The last spur wheel of a toy's gear train turns a 4 mm shaft that works a crank or a bevel gear. Needed:

- A fixed seat on the knurled steel shaft, for up to 100 mN m in either direction.
- Mesh with a PA6 pinion of 12 teeth, module 0.5, 20°, profile shift +0.3, at 13.5 mm centres and 3.5 to 1. The pinion's teeth lie 0.1 to 4.1 mm from the shaft's bearing face. From 4.1 mm on, the pinion has a flange 9 mm across, and from 4.4 mm on its shaft carries another wheel, 21.7 mm across. The output wheel must clear both, also when its own shaft shifts by its end play of 0.3 mm away from the bearing and the pinion's by 0.1 mm toward it.
- The wheel also locates the shaft against the bearing, a ring 7 mm across.
- About 300 rpm, greased, in a closed housing.
- Quantity: 600,000 a year.

With 3.5 to 1 from 12 teeth, the wheel has 42. A shift of -0.3 balances the pinion's +0.3 and holds the centres at 13.5 mm. I mould it in acetal, which wears little against PA6.

The face is 3 mm wide and lies inside the pinion's 4 mm, 0.5 mm clear of the flange. The tooth load is 100/10.5 = 9.5 N.

A solid disc would sink and distort the teeth as it cooled. So one side is recessed, which leaves a 1.4 mm web and a 1.5 mm rim under the teeth.

The hub is 7.6 mm across and longer than the face: 0.5 mm toward the bearing, where it leaves 0.1 mm of play, and 0.4 mm the other way. Less the bore's 0.3 mm lead-in, that gives the press fit 3.6 mm of length. The bore is 3.95 mm. The hub's short end runs only 0.4 mm from the teeth of the wheel behind the flange. The end play of 0.3 and 0.1 mm can take all of that, so as drawn the hub can rub on them and misses the need to clear that wheel. The short end must be cut to 0.2 mm (`OUTPUT_HUB`), which keeps 0.2 mm of air at worst and 3.4 mm of press fit. A gate's stub there would use up that air. So the gate sits on the web, inside the recess, where its stub touches nothing.

CAD program (build123d, mm):

```python
"""Output wheel. Z = 0 is the toothed face away from the bearing; +Z points to the bearing, whose face lies at z = 3.6."""

import math
from build123d import *

DRAFT = 1
PRESS = 0.05
LEAD_IN = 0.3
MODULE = 0.5
WHEEL = 42
SHIFT = 0.3
BACKLASH = 0.1
GEAR_FACE = 3
THICK_SHAFT = 4
STAGE_2 = 15
WEB = 1.4
THRUST = 18.5


def polar(centre, length, angle):
    return (centre[0] + length * math.cos(math.radians(angle)), centre[1] + length * math.sin(math.radians(angle)))


def rise(length, angle=DRAFT / 2):
    return abs(length) * math.tan(math.radians(angle))


def turned(profile, at=(0, 0)):
    """A profile of (radius, z) revolved about an upright axis."""
    return Solid.revolve(Face(Wire.make_polygon([(r, 0, z) for r, z in profile])), 360, Axis.Z).moved(Pos(*at))


def rod(d, z0, z1, at=(0, 0)):
    return turned([(0, z0), (d / 2, z0), (d / 2, z1), (0, z1)], at)


def boss(d, tip, root, at=(0, 0), taper=0.6):
    """d across at its tip, with draft toward its root."""
    return turned([(0, tip), (d / 2, tip), (d / 2 + rise(root - tip, taper), root), (0, root)], at)


def bore(d, mouth, end, at=(0, 0), lead=LEAD_IN):
    """A hole with a lead-in at its mouth."""
    way = math.copysign(lead, end - mouth)
    return turned([(0, mouth), (d / 2 + lead, mouth), (d / 2, mouth + way), (d / 2, end), (0, end)], at)


def flank_angle(teeth, module, shift, radius):
    """Half the angle that an involute tooth of 20 degrees spans at that radius."""
    pitch, pressure = teeth * module / 2, math.radians(20)
    here = math.acos(min(pitch * math.cos(pressure) / radius, 1))
    half = module * (math.pi / 4 + shift * math.tan(pressure)) - BACKLASH / 4
    return math.degrees(half / pitch + math.tan(pressure) - pressure - math.tan(here) + here)


def flank_points(teeth, module, shift):
    """Root, start of the involute, its middle and the tip, as (radius, half angle)."""
    pitch = teeth * module / 2
    root, tip = pitch - module * (1.25 - shift), pitch + module * (1 + shift)
    start = max(pitch * math.cos(math.radians(20)), root + 0.1)
    return [(r, flank_angle(teeth, module, shift, r)) for r in (root, start, (start * 3 + tip * 2) / 5, tip)]


def gear_sketch(teeth, shift):
    """A spur gear with a tooth on +X."""
    flank, edges = flank_points(teeth, MODULE, shift), []
    for k in range(teeth):
        up, down = ([polar((0, 0), r, 360 * k / teeth + way * a) for r, a in flank] for way in (-1, 1))
        following = polar((0, 0), flank[0][0], 360 * (k + 1) / teeth - flank[0][1])
        edges += [Edge.make_line(*up[:2]), Edge.make_three_point_arc(*up[1:]), Edge.make_line(up[3], down[3]),
                  Edge.make_three_point_arc(*down[:0:-1]), Edge.make_line(down[1], down[0]), Edge.make_line(down[0], following)]
    return Face(Wire(edges))


WHEEL_RECESS_R = MODULE * (WHEEL / 2 - 1.25 - SHIFT) - 1.5
OUTPUT_HUB_D, OUTPUT_HUB = THICK_SHAFT + 3.6, 0.4

with BuildPart() as wheel:
    extrude(gear_sketch(WHEEL, -SHIFT), GEAR_FACE, dir=(0, 0, 1))
    add(boss(2 * WHEEL_RECESS_R, WEB, GEAR_FACE), mode=Mode.SUBTRACT)
    add(rod(OUTPUT_HUB_D, -OUTPUT_HUB, THRUST - STAGE_2))
    add(bore(THICK_SHAFT - PRESS, THRUST - STAGE_2, -OUTPUT_HUB), mode=Mode.SUBTRACT)

result = wheel.part
```
